An adapter joins a robot's forearm tube to the reducer that rolls it. Heights run forward from the reducer's output face.

- Reducer output: 115 mm diameter, twelve M5 threads 10 mm deep on a 100 mm circle; it stands 16 mm clear of the still case behind.
- Forearm tube: seats at +14 mm; flange 149 mm across and 12 mm thick, bore 80 mm and 6 mm deep, eight 6.6 mm holes on a 135 mm circle from 22.5°, and a 6 mm pin at 180° on that circle.
- A 28 mm drive shaft passes through the middle.
- The part turns inside a still bore of 162 mm.
- Load: 700 N m bending in a hard stop, 165 N m torque.
- Protected from spatter, 5 to 45 °C.
- Quantity: 250 a year.

Two bolt circles, 100 and 135 mm, have to be joined within 14 mm, so a solid disc does the job. It is turned from a slice of aluminium bar, which keeps weight off the arm. Both bolt circles are drilled from the spigot side.

A recess 3 mm deep fits over the reducer's 115 mm rim, and a 79.96 mm spigot, 5 mm high, enters the tube. The two therefore run true without relying on the screws. The recess also leaves the rim 17 mm thick, which gives the M6 threads more depth in aluminium.

In a hard stop the worst M6 sees about 4 × 700 / (8 × 0.135) = 2.6 kN, and the worst M5 about 2.3 kN. The M5 heads sit in counterbores 6 mm deep, below the face that the tube covers. A reamed hole takes the pin that sets the tube's angle. The 40 mm bore clears the drive shaft by 6 mm.

The model, in CadQuery:

```python
"""Axis 4 flange. Z runs rearward from the tube's seat, so the reducer's output face lies at Z = 14."""

import math
import cadquery as cq

PLAY = 0.04
LEAD_IN = 0.5
CLEARANCE = {5: 5.5}
WAVE_4 = {"face": -202, "output": 115, "circle": 100}
TUBE_REAR = -216
TUBE_FLANGE = (149, 12)
TUBE_CIRCLE = 135
TUBE_PILOT = 80

thick = WAVE_4["face"] - TUBE_REAR
smallest = cq.selectors.RadiusNthSelector(0)

disc = cq.Workplane("XY").circle(TUBE_FLANGE[0] / 2).extrude(thick + 3).edges("%CIRCLE").chamfer(0.5)
pilot = cq.Workplane("XY").circle((TUBE_PILOT - PLAY) / 2).extrude(-5).faces("<Z").edges().chamfer(LEAD_IN)
recess = cq.Workplane("XY", origin=(0, 0, thick)).circle((WAVE_4["output"] + PLAY) / 2).extrude(3)
bore = cq.Workplane("XY", origin=(0, 0, -5)).circle(20).extrude(thick + 5)

piece = disc.cut(recess).faces(">Z").edges(smallest).chamfer(LEAD_IN)
piece = piece.union(pilot).cut(bore).edges(smallest).chamfer(0.5)

# Counterbored screw holes to the reducer's output
screws = cq.Workplane("XY").polarArray(WAVE_4["circle"] / 2, 0, 360, 12).circle(CLEARANCE[5] / 2).extrude(thick)
heads = cq.Workplane("XY").polarArray(WAVE_4["circle"] / 2, 0, 360, 12).circle(10 / 2).extrude(6)

# M6 threads for the tube's screws
threads = cq.Workplane("XY").polarArray(TUBE_CIRCLE / 2, 22.5, 360, 8).circle(6 / 2).extrude(thick + 3)

# Reamed dowel hole, with the drill that goes first
drill_radius = 5.8 / 2
dowel = (
    cq.Workplane("XZ")
    .polyline([
        (0, 0),
        (3, 0),
        (3, 9),
        (drill_radius, 9),
        (drill_radius, 10),
        (0, 10 + drill_radius / math.tan(math.radians(70))),
    ])
    .close()
    .revolve(360, (0, 0, 0), (0, 1, 0))
    .translate((-TUBE_CIRCLE / 2, 0, 0))
)

result = piece.cut(screws).cut(heads).cut(threads).cut(dowel)
```
